In the hull of a six-wheeled crawler, a row of gears carries the drive from one axle to the next. This gear is the link in between.

- Meshes with axle gears of module 1, 34 teeth and 20° pressure angle at 30 mm, and with its own kind at 26 mm.
- Turns on a fixed stainless steel stud of 7.96 mm diameter.
- Measured inward from the hull wall: the axle gears' teeth lie from 3 to 11 mm, and a circlip on the stud faces the gear at 11.1 mm.
- Tooth force up to 410 N, either way, at about 40 rpm.
- Dry, greased, sealed space 48 mm high; over one gear of the row the ceiling comes down to 15 mm above the axis.
- 120 a year.

The two centre distances settle the teeth: 26 of module 1. What remains is how the gear runs on its stud. Both neighbours push the same way, so the stud carries up to 820 N. On an 8 mm bore 10.8 mm long that is 9.5 MPa, at a sliding speed below 0.02 m/s. Greased phosphor bronze takes this directly on stainless steel, so there is no separate bush.

The teeth are 8 mm wide, in line with those of the axle gears. At the root they bear about 410 / (8 × 0.35) = 150 MPa, which hard-drawn bronze stands. The flanks are the weaker spot: against the steel axle gears they bear about 750 MPa, which bronze stands only in short peaks. Under water the crawler weighs just 80 N, so its wheels slip long before that, and only a jammed wheel brings the full 410 N. A 14 mm hub on one side holds the teeth off the hull wall, and 0.3 mm of end play remains before the circlip.

The blank is turned and reamed, then hobbed. Each tooth is 0.1 mm thinner than nominal, so that a long row of gears doesn't bind.

The part in CadQuery (millimetres):

```python
"""Idler. z runs outward from the middle of the hull: the hull wall's inner face is at 53, and the circlip's face at 41.9."""

import math
import cadquery as cq


def polar(radius, angle):
    return radius * math.cos(math.radians(angle)), radius * math.sin(math.radians(angle))


HULL_SIDE = 63
HULL_WALL = 10
GEAR_MODULE = 1
IDLER_TEETH = 26
GEAR_WIDTH = 8
BACKLASH = 0.1
STUD_D = 8
GEAR_IN = 42


def flank(module, teeth, radius, backlash):
    """Half the angle that a 20 degree involute tooth spans at a radius."""
    def involute(a):
        return math.tan(a) - a
    pitch, pressure = module * teeth / 2, math.radians(20)
    base = pitch * math.cos(pressure)
    return math.degrees((math.pi * module / 2 - backlash) / (2 * pitch) + involute(pressure) - involute(math.acos(min(base / radius, 1))))


def gear_wire(module, teeth, backlash, z):
    """Involute teeth, the first one on +x."""
    pitch = module * teeth / 2
    root, tip = pitch - 1.25 * module, pitch + module
    start = max(root, pitch * math.cos(math.radians(20)))
    foot = flank(module, teeth, start, backlash)
    wire = cq.Workplane("XY", origin=(0, 0, z)).moveTo(*polar(root, -foot))
    for k in range(teeth):
        middle = 360 * k / teeth
        up, down = [
            [polar(r, middle + s * flank(module, teeth, r, backlash)) for r in (start, (start + tip) / 2, tip)]
            for s in (-1, 1)
        ]
        wire = (
            wire.lineTo(*up[0])
            .threePointArc(up[1], up[2])
            .lineTo(*down[2])
            .threePointArc(down[1], down[0])
            .lineTo(*polar(root, middle + foot))
        )
        if k < teeth - 1:
            wire = wire.lineTo(*polar(root, middle + 360 / teeth - foot))
    return wire.close()


INNER_SIDE = HULL_SIDE - HULL_WALL
GEAR_OUT = GEAR_IN + GEAR_WIDTH


def make_idler():
    return (
        gear_wire(GEAR_MODULE, IDLER_TEETH, BACKLASH, GEAR_IN)
        .extrude(GEAR_WIDTH)
        .faces(">Z")
        .workplane(origin=(0, 0, 0))
        .circle(14 / 2)
        .extrude(INNER_SIDE - 0.2 - GEAR_OUT)
        .faces(">Z")
        .workplane(origin=(0, 0, 0))
        .hole(STUD_D)
        .faces("<Z")
        .edges(cq.selectors.NearestToPointSelector((0, 0, GEAR_IN)))
        .chamfer(0.3)
    )


result = make_idler()
```
